One fastener should do two jobs in our hand punch: as the lever's pivot, and as the cross pin that drives a punch pin. There are two of each, so we need 2,000,000 a year.

Measure from the outer face of the lever's arm. The arm is 17 mm across, with cheeks 1.2 mm thick: a 4.2 mm hole in the outer cheek, 2.7 mm in the inner. A bracket 13.8 mm wide sits between them and must stay free, so the cheeks may not be drawn together. Its pivot holes are 4.3 mm; a spacer with a 4.2 mm bore sits inside it.

As cross pin, it lies in a 4.1 mm high notch in the 5.52 mm punch pin at mid-arm, 1.2 to 1.9 mm ahead of that pin's axis as the lever swings, and pushes with 700 N.

It goes in from outside, after painting, and must not come out. Keep within 3 mm outside the arm and 2 mm inside. Dry office, touched by hands.

Bending as a cross pin sets the diameter. The load sits on the notch's edges, as little as 2.0 mm either side of the middle, with the cheeks 7.9 mm out: 350 N x 5.9 mm / 6.28 mm³ = 330 MPa on a 4 mm shank. Hard-drawn C10C yields near 400. At 3.5 mm it would see about 490 and bend.

The shank ends in a shoulder 15.8 mm from the head, against the inner cheek's inside face. Closing the tail therefore clamps only that cheek, and the bracket keeps its 0.4 mm a side. A 0.35 mm chamfer on the shoulder leads the rivet in.

The 2.5 mm tail is hollow, 1.6 mm in bore, so it rolls over with little force. Set, it is 3.4 mm across and stands out 0.5 mm. The head is 5.3 mm across and 1.3 mm high.

Cold heading in two blows makes it from wire with hardly any waste. Nickel plating keeps it bright under fingers.

The model, in FreeCAD:

```python
"""Rivet. As set. z = 0 under the head; the shoulder keeps the cheeks from pinching the bracket."""

import FreeCAD as App
import Part
from FreeCAD import Vector

LEVER_T = 1.2
ARM_W = 17
HEAD_D, HEAD_H, HEAD_R = 5.3, 1.3, 0.4
ROLL_D, ROLL_H, ROLL_R, TAIL_BORE = 3.4, 0.5, 0.4, 1.6
RIVET_D, TAIL_D, RIVET_LEAD = 4, 2.5, 0.35
SHOULDER_Z, BORE_Z = LEVER_T - ARM_W, 0.5 - ARM_W

half = [
    (0, HEAD_H),
    (0, BORE_Z),
    (TAIL_BORE / 2, BORE_Z),
    (TAIL_BORE / 2, -ARM_W - ROLL_H),
    (ROLL_D / 2, -ARM_W - ROLL_H),
    (ROLL_D / 2, -ARM_W),
    (TAIL_D / 2, -ARM_W),
    (TAIL_D / 2, SHOULDER_Z),
    (RIVET_D / 2 - RIVET_LEAD, SHOULDER_Z),
    (RIVET_D / 2, SHOULDER_Z + RIVET_LEAD),
    (RIVET_D / 2, 0),
    (HEAD_D / 2, 0),
    (HEAD_D / 2, HEAD_H),
]

profile = Part.makePolygon([Vector(x, 0, z) for x, z in half + half[:1]])
rivet = Part.Face(profile).revolve(Vector(0, 0, 0), Vector(0, 0, 1), 360)

top = max(rivet.Faces, key=lambda f: f.CenterOfMass.z)
rivet = rivet.makeFillet(HEAD_R, top.Edges)

bottom = min(rivet.Faces, key=lambda f: f.CenterOfMass.z)
rivet = rivet.makeFillet(ROLL_R, bottom.Edges)

result = rivet
Part.show(result)
```
